This crosspiece takes the thrust of a press cylinder, 982 N at its middle, and passes it to two pillars below. It moves 25 mm up and down on two fixed posts, about 40 times a minute.

From the press axis:
- Guide bushes, 30 mm outside and 20 long with a 39 flange, at ±88.
- Pillars 20 x 48 mm under the beam, centred at ±47, each held by two M6 screws 28 mm apart.
- The cylinder's rod ends in a knob: neck 10 mm, head 18 mm across and 6 high, 7 mm below its collar. It must float sideways.
- A carrier bears under the beam and is screwed to its front face by two M5 at ±15, 8 mm above the underside.

The press's depth stop is 34 mm off the axis, and the two levels of bushes are 110 mm apart. Guard walls stand at ±118 lengthwise, 41 in front and 29 behind. One per press, 20 a year.

Since the beam is thrown up and down all day, it is milled from 6061-T6: 226 x 50 x 20 mm, with the corners cut off. The thickness matches the bushes, which press into 29.96 mm bores.

A T-slot across the top takes the knob. It is 11 mm wide at the neck and 19 at the head, so the rod floats 0.5 mm each way and can't fight the posts. The slot is 12 mm deep and leaves 8 mm of metal, the weakest section. There, 491 N x 47 mm = 23 N m over 50 x 8²/6 = 533 mm³ gives 43 MPa, well below the alloy's yield. It comes and goes 40 times a minute, so fatigue counts for more: 43 MPa is under half of the 97 MPa or so that 6061-T6 bears for 5 x 10⁸ reversals.

When the stop lands, 982 N x 34 mm = 33 N m tilts the slide, or about 300 N at each level of bushes. The four M6 heads are sunk below the top face.

The part in OpenSCAD (millimetres):

```openscad
// Upper beam. z is the press axis and -y the front; z = 0 is the machine's table top, 226 below the beam's underside.

$fn = 96;
eps = 0.01;

LEAD_IN = 0.5;
PRESS = 0.02;  // interference of the bushes, on each side

M5_PITCH = 0.8;
M6_CLEAR = 6.6;
M6_BORE = 11;

// floating joint in a T-slot
KNOB_HEAD = 18;
KNOB_HEAD_T = 6;
KNOB_NECK = 10;
KNOB_NECK_L = 7;
KNOB_GAP = 1;
SLOT_DEEP = KNOB_NECK_L - KNOB_GAP + KNOB_HEAD_T;

POST_X = 88;
BEAM_L = 226;
BEAM_W = 50;
BEAM_T = 20;
BEAM_CORNER = 4;
UPPER_H = 226;
PILLAR_X = 47;
BUSH_D = 30;

UPPER_SCREW_Y = 14;
UPPER_SCREW_Z = BEAM_T - 7;  // where the heads bear, above the underside

HOLDER_WALL = 8;
HOLDER_SCREW_D = 5;
HOLDER_SCREW_L = 16;
HOLDER_SCREW_X = 15;
HOLDER_SCREW_Z = 8;

// A rectangle with its corners cut off.
module cornered(x, y, c) {
    polygon([
        [-x / 2 + c, -y / 2], [x / 2 - c, -y / 2],
        [x / 2, -y / 2 + c], [x / 2, y / 2 - c],
        [x / 2 - c, y / 2], [-x / 2 + c, y / 2],
        [-x / 2, y / 2 - c], [-x / 2, -y / 2 + c]
    ]);
}

// A bush's hole through the beam, with a lead-in at the top.
module bush_hole() {
    r = BUSH_D / 2 - PRESS;
    translate([0, 0, -eps])
        cylinder(r = r, h = BEAM_T + 2 * eps);
    translate([0, 0, BEAM_T - LEAD_IN - eps])
        cylinder(r1 = r - eps, r2 = r + LEAD_IN + eps, h = LEAD_IN + 2 * eps);
}

// A clearance hole and counterbore, from where the head bears.
module counterbored() {
    translate([0, 0, -eps])
        cylinder(d = M6_CLEAR, h = BEAM_T);
    translate([0, 0, UPPER_SCREW_Z])
        cylinder(d = M6_BORE, h = BEAM_T - UPPER_SCREW_Z + eps);
}

// Blind threads, with the tap drill's hole beyond them.
module tapped(d, depth, pitch) {
    cylinder(d = d, h = depth);
    cylinder(d = d - pitch, h = depth + 2 * pitch);
}

// The slot for a floating knob, from the top face, through along y.
module t_slot() {
    lip = KNOB_NECK_L - KNOB_GAP - 0.1;
    neck = KNOB_NECK + 1;
    head = KNOB_HEAD + 1;
    translate([-neck / 2, -BEAM_W / 2 - eps, BEAM_T - lip - eps])
        cube([neck, BEAM_W + 2 * eps, lip + 2 * eps]);
    translate([-head / 2, -BEAM_W / 2 - eps, BEAM_T - SLOT_DEEP])
        cube([head, BEAM_W + 2 * eps, SLOT_DEEP - lip]);
}

translate([0, 0, UPPER_H])
difference() {
    linear_extrude(BEAM_T)
        cornered(BEAM_L, BEAM_W, BEAM_CORNER);

    for (x = [-POST_X, POST_X])
        translate([x, 0, 0])
            bush_hole();

    t_slot();

    for (x = [-PILLAR_X, PILLAR_X], y = [-UPPER_SCREW_Y, UPPER_SCREW_Y])
        translate([x, y, 0])
            counterbored();

    // the holder's screws, whose heads bear on the front of its wall
    for (x = [-HOLDER_SCREW_X, HOLDER_SCREW_X])
        translate([x, -BEAM_W / 2 - HOLDER_WALL, HOLDER_SCREW_Z])
            rotate([-90, 0, 0])
                tapped(HOLDER_SCREW_D, HOLDER_SCREW_L + 2 * M5_PITCH, M5_PITCH);
}
```
